Between a spectrophotometer's wavelength shaft and its reading dial sits this hub, which lets the dial be turned to agree with a known lamp line and then locked. Heights are from the top face of the drive wheel below: the shaft's round neck, 4.98 mm across, rises from a square shoulder at 0.1 mm and ends at 12.1 mm, and the underside of the dial, a 1 mm disc with an 8.1 mm hole, must lie at 14.4 mm. The dial runs 0.3 mm from a fixed scale, so it has to stay centred; loads are only those of fingers during setting, and the hub must not lift the wheel off its seat. Yearly need: 2,000.

The dial has to run true, so the pilot, the face under the dial and the bore are turned in one chucking from 6061 bar.

The bore is 5.00 mm on the 4.98 mm neck: free to turn for setting, with only 0.01 mm of offset. An 8 mm pilot, 1 mm high, centres the dial flush with its top. The 16 mm body gives the dial a face 4 mm wide all round to be bonded to.

The body is 14.3 mm long up to that face. It stands on the shaft's shoulder, 0.1 mm above the wheel, so the hub never bears on the wheel.

One M3 set screw enters from the side 6 mm up, near the middle of the neck. The 5.5 mm wall gives it plenty of thread and hides a 5 mm screw completely.

CAD program (CadQuery, mm):

```python
"""Dial hub. With its set screw eased, the dial is turned to read a known line.

The solid's z = 0 is the hub's foot, on the shaft's shoulder, 0.1 above the wheel's top face.
BOX_TOP, DIAL_Z, WHEEL_Z and HUB_Z are heights above the bench.
"""

import cadquery as cq

BOX_TOP = 110
DIAL_Z = 138.5
DIAL_T = 1
FLANGE_T = 2
FLOAT = 0.1
HUB_BORE = 5
WHEEL_Z = BOX_TOP + FLANGE_T + FLOAT
WHEEL_H = 12
HUB_Z, HUB_D, HUB_PILOT, HUB_SCREW_Z = WHEEL_Z + WHEEL_H + FLOAT, 16, 8, 6

top = DIAL_Z - HUB_Z
hub = (
    cq.Workplane("XY")
    .circle(HUB_D / 2)
    .extrude(top)
    .faces(">Z")
    .workplane()
    .circle(HUB_PILOT / 2)
    .extrude(DIAL_T)
    .faces(">Z")
    .workplane()
    .hole(HUB_BORE)
)
screw_hole = cq.Workplane("YZ", origin=(0, 0, HUB_SCREW_Z)).circle(3 / 2).extrude(HUB_D)

result = hub.cut(screw_hole)
```
